- Gives the lower guide rail of a gantry's travelling carriage a straight seat on a welded beam.
- Datum: the beam's axis at mid-length. The beam is a 160 mm square steel tube, and its front face is 80 mm ahead of the axis. The tube's corners are rounded to 12 mm, so this face is flat only to 68 mm above and below the axis.
- The rail is 20 mm wide, centred 63 mm below the datum. Its seat must lie 90 mm ahead of the axis.
- M5 screws at 60 mm pitch stand 7 mm out of the rail's foot.
- Between the limit sensors, guide blocks run to 1,159 mm on each side. They pass 4.6 mm in front of the rail's seat. Beyond 1,200 mm, other pads carry the rail.
- A pinion passes above; while it is fitted, its teeth come down to 41 mm below the datum.
- Load: about 3 kN toward or away from the beam, shared by two blocks 300 mm apart.
- The longest milling table takes 2,440 mm. 100 a year.

A raw tube isn't straight enough for a rail, and welding bends it further. So the strip is S235 flat bar, welded on first. Its seat is milled after stress relief, from end to end in one setting. At 2,400 mm it fills the space between the pads and fits the table.

The seat is 10 mm thick, which gives the rail's screws more than their 7 mm of thread. Forty M5 holes follow the rail's pitch. Above the seat I leave a shoulder 8 mm wide and 3 mm high, and the rail is pushed against it as it is screwed down. The guide blocks clear the shoulder by 1.6 mm. The seat is 22 mm wide, so the 20 mm rail lies on it fully. The strip's top edge is 45 mm below the beam's axis, 4 mm clear of the pinion at its lowest. The lower edge, at 75 mm, stands 7 mm past the flat of the tube's face, and the weld there has to fill a gap of 2.3 mm.

CAD program (CadQuery, mm):

```python
"""Lower strip, as milled on the beam; when the bar is welded on, its seat is 3 mm thicker.

Origin: on the tube's front face at mid-length, level with the beam's axis. x runs along the beam, -y points ahead, z up.
"""

import cadquery as cq

RAIL_W = 20
RAIL_PITCH = 60
STRIP_L, STRIP_T, SHOULDER = 2400, 10, 3  # one whole strip, milled in one setting: it carries the rail wherever the blocks run between the limit sensors
RAIL_Z = 63
LOWER_STRIP = (45, 75)
RAIL_SCREW = 5  # M5, tapped through

top, bottom = [-z for z in LOWER_STRIP]
shoulder = RAIL_W / 2 - RAIL_Z

bar = (
    cq.Workplane("YZ")
    .polyline(
        [
            (0, bottom),
            (0, top),
            (-STRIP_T - SHOULDER, top),
            (-STRIP_T - SHOULDER, shoulder),
            (-STRIP_T, shoulder),
            (-STRIP_T, bottom),
        ]
    )
    .close()
    .extrude(STRIP_L / 2, both=True)
)

screws = (
    cq.Workplane("XZ", origin=(0, 0, -RAIL_Z))
    .rarray(RAIL_PITCH, 1, STRIP_L // RAIL_PITCH, 1)
    .circle(RAIL_SCREW / 2)
    .extrude(STRIP_T)
)

result = bar.cut(screws)
```
